Floor of a small servo's gear room; 30,000 a year, outdoors. Heights run from the servo's base, x from its middle toward the output.

- Case: 40.3 x 20.2 mm, seams at 20.2 and 23.6. Both neighbours' recesses, 1.5 deep, squeeze a 0.6 cord. The lower one lies 1.10 inside the outline; the upper one, 1.13 inside, is the register that sets the cover's seats over the deck's.
- Four 2 mm screws pass at x ±17.2, y ±7.15.
- Motor Ø16, x −9.8: face at 20.5, pilot Ø4 x 1, M1.6 screws at y ±5.5 with heads 1.3 high. Pinion Ø3.5, top at 23.9.
- Potentiometer, x 9.6: face at 20.5, bush Ø5 x 1.4, shaft Ø3, ears for 1.6 tapping screws at 18.1, 7.2 out at 0° and 200°.
- Output bearing, x 9.6: bore 6, from 24.4 to 27.9, 345 N sideways.
- Bushes 1.8 long: Ø6 at x −1.4, top 22.85; Ø3 at x −10.4, top 26.7.
- A wheel from 24.0 up surrounds the Ø3 bush; its hollow is Ø7.4, up to 26.8.
- A Ø14.4 wheel turns at x −1.4, from 22.85 to 23.75.
- Bush and bearing seats true within 0.04, the motor's within 0.06.

Nearly everything here is a seat, and those of bushes and bearing need 0.04 mm. I mould the deck in PA6-GF30 in a two-plate mould and finish only the seats, the bearing journal, the motor screws' spot faces and the upper register on the mill.

The floor is 2.1 mm thick, from 20.5 to 22.6. Necks 1.4 mm high stand above and below it, 1.15 mm inside the outline, to locate both neighbours and carry the cords.

The Ø3 bush has to sit above the motor pinion, so a bridge of Ø6.6 rises into the wheel's hollow. The low wheel's room is cut out of it. What is left over the pinion is a nose, whose underside at 24.15 clears the pinion by 0.25 mm.

The bearing slips over a hollow journal of Ø5.985, which lets the potentiometer's shaft through. With 345 N at 1.75 mm above its shoulder, it bends with about 32 MPa. Ribs run from its foot to both sides.

Spot faces at 22.45 keep the motor's screw heads 0.25 mm under the wheel.

CAD program (build123d, mm):

```python
"""Gear deck."""

from math import cos, radians, sin, tan
from typing import NamedTuple
from build123d import *

LENGTH, WIDTH, CORNER = 40.3, 20.2, 1.0
END, SIDE = LENGTH / 2, WIDTH / 2
BAND_HIGH = 20.2
DECK_SEAM = 23.6
DRAFT = 1.0
FINE_DRAFT = 0.6
SCREW_X, SCREW_Y = 17.2, 7.15
SCREW_HOLE = 2.2
SCREW_BOSS = 1.9
RUNNING_ROOM = 0.25
SCREWS = [(i * SCREW_X, j * SCREW_Y) for i in (1, -1) for j in (1, -1)]
NECK_INSET, NECK_CORNER, LIP_INSET, LIP_HEIGHT = 1.15, 1.8, 2.15, 1.4
DECK_UNDER, DECK_FLOOR, DECK_SHOULDER_D, DECK_RIB = 20.5, 22.6, 7.8, 1.6
BRIDGE_D, BRIDGE_NOSE_D, BRIDGE_TOP, BRIDGE_ROOF = 6.6, 4.4, 26.55, 24.15  # it carries the second gear's lower bush over the motor pinion
FIRST_SLIDE = 0.6  # the first gear comes down so far off its place, and slides under the bridge's nose


class Gear(NamedTuple):
    """An involute spur gear; its addendum is in modules."""
    module: float
    teeth: int
    shift: float
    backlash: float
    addendum: float = 1.0
    pressure_angle: float = 20

    @property
    def pitch_r(self):
        return self.module * self.teeth / 2

    @property
    def tip_r(self):
        return self.pitch_r + self.module * (self.addendum + self.shift)

    @property
    def root_r(self):
        return self.pitch_r - self.module * (1.25 - self.shift)


MOTOR_PINION, FIRST_WHEEL = Gear(0.3, 9, 0.45, 0.02, 0.9), Gear(0.3, 47, -0.45, 0.03)
SECOND_PINION, THIRD_WHEEL = Gear(0.3, 11, 0.45, 0.015, 0.95), Gear(0.3, 49, -0.45, 0.015)
THIRD_PINION, OUTPUT_WHEEL = Gear(0.4, 13, 0.5, 0.015, 0.95, 25), Gear(0.4, 42, -0.5, 0.015, 1.0, 25)
OUTPUT_X = 9.6
CENTRE_X = OUTPUT_X - OUTPUT_WHEEL.pitch_r - THIRD_PINION.pitch_r
FAR_X = CENTRE_X - THIRD_WHEEL.pitch_r - SECOND_PINION.pitch_r
MOTOR_X = CENTRE_X - FIRST_WHEEL.pitch_r - MOTOR_PINION.pitch_r
BORE_EDGE = 0.1
BREAK = 0.2
FIRST_Z = 22.85
SECOND_Z = 24.0
SECOND_PINION_Z = 26.7
PIN_BUSH_D = 6.0
SPINDLE_BUSH_D = 3.0
BUSH_LENGTH = 1.8
BUSH_GRIP = 0.03
LOWER_BUSH_Z = FIRST_Z - BUSH_LENGTH
BRIDGE_BUSH_Z = SECOND_PINION_Z - BUSH_LENGTH
OUTPUT_Z = 24.4


class Bearing(NamedTuple):
    """A ball bearing's sizes, with the outside of its inner ring and the bore of its outer one."""
    bore: float
    d: float
    width: float
    inner_d: float
    outer_bore: float


LOWER_BEARING = Bearing(6.0, 13.0, 3.5, 8.0, 11.2)
DECK_JOURNAL_D = LOWER_BEARING.bore - 0.015
LEAD_IN = 0.3
MOTOR_D = 16.0
MOTOR_PILOT_D = 4.0
MOTOR_SCREW_Y = 5.5
MOTOR_SCREWS = [(MOTOR_X, s * MOTOR_SCREW_Y) for s in (1, -1)]
PILOT_SEAT_D, PILOT_SEAT_DEPTH, PINION_ROOM_D = MOTOR_PILOT_D + 0.01, 1.2, 3.8
SMALL_SCREW_HOLE = 1.8
SMALL_SCREW_PILOT = 1.28
MOTOR_SCREW_HEAD = (3.2, 1.3)
SPOT_FACE_D = 3.5
MOTOR_SCREW_Z = SECOND_Z - RUNNING_ROOM - MOTOR_SCREW_HEAD[1]  # spot faces, cut with the bushes' seats, keep the heads clear of the second wheel
POT_BUSH_D = 5.0
POT_BUSH_HEIGHT = 1.4
POT_SHAFT_D = 3.0
POT_EAR_R = 7.2
POT_EAR_TURNS = (0, 200)
POT_EAR_D = 3.2
POT_EARS = [(POT_EAR_R * cos(radians(turn)), POT_EAR_R * sin(radians(turn))) for turn in POT_EAR_TURNS]
POT_SCREWS = [(OUTPUT_X + x, y) for x, y in POT_EARS]
POT_EAR_Z = DECK_UNDER - 2.4


def level(z):
    return Plane.XY.offset(z)


def drafted(plan, start, end, angle=DRAFT):
    """A plan extruded from one height to another; it narrows on the way by its draft."""
    way = 1 if end > start else -1
    with BuildPart() as prisms:
        for face in plan.faces():
            with BuildPart() as prism:
                extrude(level(start) * face, abs(end - start), dir=(0, 0, way))
                draft(prism.faces().filter_by(lambda f: f.bounding_box().size.Z > 0.01), Plane((0, 0, start), z_dir=(0, 0, way)), angle)
    return prisms.part


def discs(d, places):
    with BuildSketch() as circles:
        with Locations(*places):
            Circle(d / 2)
    return circles.sketch


def outline(inset=0.0):
    """The case's plan, or a line of its joints that lies so far inside it."""
    with BuildSketch() as plan:
        RectangleRounded(LENGTH - 2 * inset, WIDTH - 2 * inset, NECK_CORNER + NECK_INSET - inset if inset else CORNER)
    return plan.sketch


def neck(seam, way):
    """The neck that stands on a seam, upward (1) or downward (-1)."""
    with BuildPart() as lip:
        extrude(level(seam) * outline(NECK_INSET), LIP_HEIGHT, dir=(0, 0, way))
    return lip.part


def corner_blocks(radius):
    """Four blocks that fill the case's corners round the screws."""
    with BuildSketch() as blocks:
        with Locations(*[(x + 3 * x / SCREW_X, y + 3 * y / SCREW_Y) for x, y in SCREWS]):
            RectangleRounded(6 + 2 * radius, 6 + 2 * radius, radius)
    return blocks.sketch


def room(inset, radius):
    """The plan of a room inside the case, clear of the corner blocks."""
    with BuildSketch() as plan:
        Rectangle(LENGTH - 2 * inset, WIDTH - 2 * inset)
        add(corner_blocks(radius), mode=Mode.SUBTRACT)
        fillet(plan.vertices().filter_by(lambda v: abs(v.X) > END - inset - 0.01 or abs(v.Y) > SIDE - inset - 0.01), 0.3)
    return plan.sketch


def turned(points):
    """A solid of revolution about z, from the (radius, z) corners of its half section."""
    with BuildPart() as solid:
        with BuildSketch(Plane.XZ):
            with BuildLine():
                Polyline(*points, close=True)
            make_face()
        revolve(axis=Axis.Z)
    return solid.part


def seat(d, mouth, floor, edge=LEAD_IN, angle=45):
    """The room for a bush or the motor's pilot, with a lead-in at its mouth."""
    way = 1 if floor > mouth else -1
    return turned([(0, mouth), (d / 2 + edge, mouth), (d / 2, mouth + way * edge / tan(radians(angle))), (d / 2, floor), (0, floor)])


def first_wheel_room():
    """Where the first wheel runs, and where it comes down before it slides under the bridge's nose."""
    with BuildPart() as way:
        with BuildSketch(mode=Mode.PRIVATE) as plan:
            with Locations((CENTRE_X + (FIRST_SLIDE - 0.1) / 2, 0)):
                SlotCenterToCenter(FIRST_SLIDE - 0.1, 2 * (FIRST_WHEEL.tip_r + RUNNING_ROOM))
        add(drafted(plan.sketch, BRIDGE_TOP, DECK_FLOOR, FINE_DRAFT))
        add(drafted(discs(BRIDGE_NOSE_D, [(FAR_X, 0)]), BRIDGE_ROOF, BRIDGE_TOP, FINE_DRAFT), mode=Mode.SUBTRACT)
    return way.part


top, low, crown = DECK_SEAM + LIP_HEIGHT, BAND_HIGH - LIP_HEIGHT, OUTPUT_Z + LOWER_BEARING.width
with BuildSketch() as rib:
    with Locations((OUTPUT_X, 0)):
        Rectangle(DECK_RIB, WIDTH - LIP_INSET - NECK_INSET)
with BuildPart() as uprights:
    add(Pos(OUTPUT_X, 0) * turned([(0, DECK_FLOOR), (DECK_SHOULDER_D / 2 + 0.1, DECK_FLOOR), (DECK_SHOULDER_D / 2, OUTPUT_Z), (DECK_JOURNAL_D / 2, OUTPUT_Z),
                                   (DECK_JOURNAL_D / 2, crown - LEAD_IN), (DECK_JOURNAL_D / 2 - LEAD_IN, crown), (0, crown)]))
    add(drafted(rib.sketch, DECK_FLOOR, OUTPUT_Z - LEAD_IN))
    add(drafted(discs(BRIDGE_D, [(FAR_X, 0)]), DECK_FLOOR, BRIDGE_TOP))
    add(first_wheel_room(), mode=Mode.SUBTRACT)

with BuildPart() as deck:
    add(drafted(outline(), BAND_HIGH, DECK_SEAM, FINE_DRAFT))
    add([neck(DECK_SEAM, 1), neck(BAND_HIGH, -1)])
    add(drafted(room(LIP_INSET, SCREW_BOSS), top, DECK_FLOOR), mode=Mode.SUBTRACT)
    add(drafted(room(LIP_INSET, SCREW_BOSS), low, DECK_UNDER), mode=Mode.SUBTRACT)
    add(drafted(discs(MOTOR_D + 2 * BREAK, [(MOTOR_X, 0)]), low, DECK_UNDER), mode=Mode.SUBTRACT)

    # The bridge, and the lower bearing's journal, ribbed to both sides and hollow for the potentiometer's shaft
    add(uprights.part)
    shaft_r, step = POT_SHAFT_D / 2 + 0.15, DECK_UNDER + POT_BUSH_HEIGHT + 0.2
    add(Pos(OUTPUT_X, 0) * seat(POT_BUSH_D + 0.06, DECK_UNDER, step), mode=Mode.SUBTRACT)
    add(Pos(OUTPUT_X, 0) * turned([(0, step), (shaft_r + 0.08, step), (shaft_r, crown), (0, crown)]), mode=Mode.SUBTRACT)
    add(drafted(discs(POT_EAR_D, POT_SCREWS), DECK_UNDER, POT_EAR_Z))
    add(drafted(discs(SMALL_SCREW_PILOT, POT_SCREWS), POT_EAR_Z, DECK_FLOOR, FINE_DRAFT), mode=Mode.SUBTRACT)

    # The seats of the motor and of both bushes, and the screw holes
    add(Pos(MOTOR_X, 0) * seat(PILOT_SEAT_D, DECK_UNDER, DECK_UNDER + PILOT_SEAT_DEPTH), mode=Mode.SUBTRACT)
    extrude(level(DECK_UNDER) * discs(PINION_ROOM_D, [(MOTOR_X, 0)]), BRIDGE_ROOF - DECK_UNDER, mode=Mode.SUBTRACT)
    add(Pos(FAR_X, 0) * seat(SPINDLE_BUSH_D - BUSH_GRIP, BRIDGE_TOP, BRIDGE_BUSH_Z, BORE_EDGE), mode=Mode.SUBTRACT)
    add(Pos(CENTRE_X, 0) * seat(PIN_BUSH_D - BUSH_GRIP, DECK_FLOOR, LOWER_BUSH_Z, BORE_EDGE), mode=Mode.SUBTRACT)
    extrude(level(DECK_UNDER) * discs(SMALL_SCREW_HOLE, MOTOR_SCREWS), DECK_FLOOR - DECK_UNDER, mode=Mode.SUBTRACT)
    extrude(level(MOTOR_SCREW_Z) * discs(SPOT_FACE_D, MOTOR_SCREWS), DECK_FLOOR - MOTOR_SCREW_Z, mode=Mode.SUBTRACT)
    extrude(level(low) * discs(SCREW_HOLE, SCREWS), top - low, mode=Mode.SUBTRACT)

result = deck.part
```
